Operators watch a fast placing head through this pane, which closes a 1,190 x 434 mm opening in a lift-up steel window and must survive a leaning hand or a 20 g part flung at 2 m/s. From the opening's middle, M4 studs with 5.5 mm bases stand on the frame's inner face 226 mm above and below it, five in each row at 280 mm pitch, and one stands 604 mm out at each side; all take 12 mm washers. There is room for 624 mm to each side, 237.5 mm below and 245 mm above, the hall's temperature may differ by up to 20 °C from that at fitting, and 100 panes are needed a year.

Polycarbonate is chosen because it bends where acrylic would crack, above all at holes near an edge. It is a tinted sheet, 5 mm thick.

The pane overlaps the opening by 20 mm all round, which makes it 1,230 x 474 mm. The stud holes then lie 11 mm from the edge. The room below is only 0.5 mm more than the pane needs, so it must be centred when it is fitted.

Heat sets the size of the holes. Polycarbonate grows about 53 millionths per °C more than steel, so at the side studs 604 × 53 × 10⁻⁶ × 20 = 0.64 mm. Holes of 7 mm leave 0.75 mm round the 5.5 mm stud bases, and the 12 mm washers still cover them. The nuts should be only snug, so that the sheet can slide.

Outline, 10 mm corners and all twelve holes are routed from flat sheet in one clamping. No tool has to be paid for by 100 panes a year.

The part in CadQuery (millimetres):

```python
"""Pane."""

import cadquery as cq

PANE_W = 1190
PANE_H = 434
PANE_LAP = 20
PANE_T = 5
PANE_STUD_IN = 9
PANE_STUD_PITCH = 280
PANE_HOLE = 7
BOTH = (-1, 1)


def corners(a, b):
    """The corners of a hole pattern a x b about its middle."""
    return sorted({(i * a / 2, j * b / 2) for i in BOTH for j in BOTH})


def row(count, pitch, middle=0):
    return [middle + (k - (count - 1) / 2) * pitch for k in range(count)]


PANE_STUDS = [(x, s * (PANE_H / 2 + PANE_STUD_IN)) for s in BOTH for x in row(5, PANE_STUD_PITCH)] + corners(PANE_W + 2 * PANE_STUD_IN, 0)


def make_pane():
    return (
        cq.Workplane("XY")
        .box(PANE_W + 2 * PANE_LAP, PANE_H + 2 * PANE_LAP, PANE_T, centered=(True, True, False))
        .edges("|Z")
        .fillet(10)
        .faces(">Z")
        .workplane(origin=(0, 0, PANE_T))
        .pushPoints(PANE_STUDS)
        .hole(PANE_HOLE)
    )


result = make_pane()
```
